- Guides the sliding foot of a camera lift along a slot.
- Turns on a hardened pin of 8 mm that sticks out sideways to 66 mm from the centre plane.
- Slot: 12.2 mm wide, in a stainless plate from 62 to 66 mm.
- On the inner side, a plain bush's flange ends at 37.9 mm.
- Load: 670 N across the slot when the lift jams against a pipe; far less in normal use. Speed 7.5 mm/s.
- Wet and gritty, without regular grease.
- Two per crawler, 300 a year.

Without grease, acetal runs on both the steel pin and the slot's edge, and it doesn't rust. The piece is turned from bar in one clamping.

Its 12 mm tip has 0.2 mm of play in the slot and runs through the plate's full thickness, but its last 0.5 mm is chamfered, so 3.5 mm bear. In the jammed case the pin presses on it with 670 / (8 × 3.5) = 24 MPa, which acetal stands for a short time. The slot's straight edge is harder on it: the line contact reaches about 180 MPa (Hertz, E = 2800 MPa), and acetal yields there from about 115 MPa. So a jam leaves a flat on the tip. Even if it spread until the pressure fell to 65 MPa, it would be 670 / (3.5 × 65) = 2.9 mm wide and 2.9² / (8 × 6) = 0.18 mm deep. The roller then still guides the foot, but may slide instead of turning: look at the tips after a jam, and change a roller that sticks.

Behind the tip the roller grows to 15 mm and runs on for 23.6 mm, almost to the bush. This long collar is also the spacer: it can't enter the slot, and it leaves 0.2 mm at the plate and 0.3 mm at the flange. No clip or washer is needed on the pin. The bore of 8.1 mm turns freely.

The part in CadQuery (millimetres):

```python
"""Lower roller. z points outward along the pin; z = 0 is the collar's face at the plate, 61.8 mm from the crawler's centre plane."""

import cadquery as cq

OUTER_X = 38
GUIDE_X = 62
ROLLER_D = 12
PLATE_T = 4
ROLLER_BORE = 8.1

long = GUIDE_X - OUTER_X - 0.4

wheel = (
    cq.Workplane("XY")
    .circle(15 / 2)
    .extrude(-long)
    .faces(">Z")
    .workplane()
    .circle(ROLLER_D / 2)
    .extrude(PLATE_T + 0.2)
    .faces(">Z")
    .chamfer(0.5)
    .faces(">Z")
    .workplane()
    .hole(ROLLER_BORE)
)

result = wheel
```
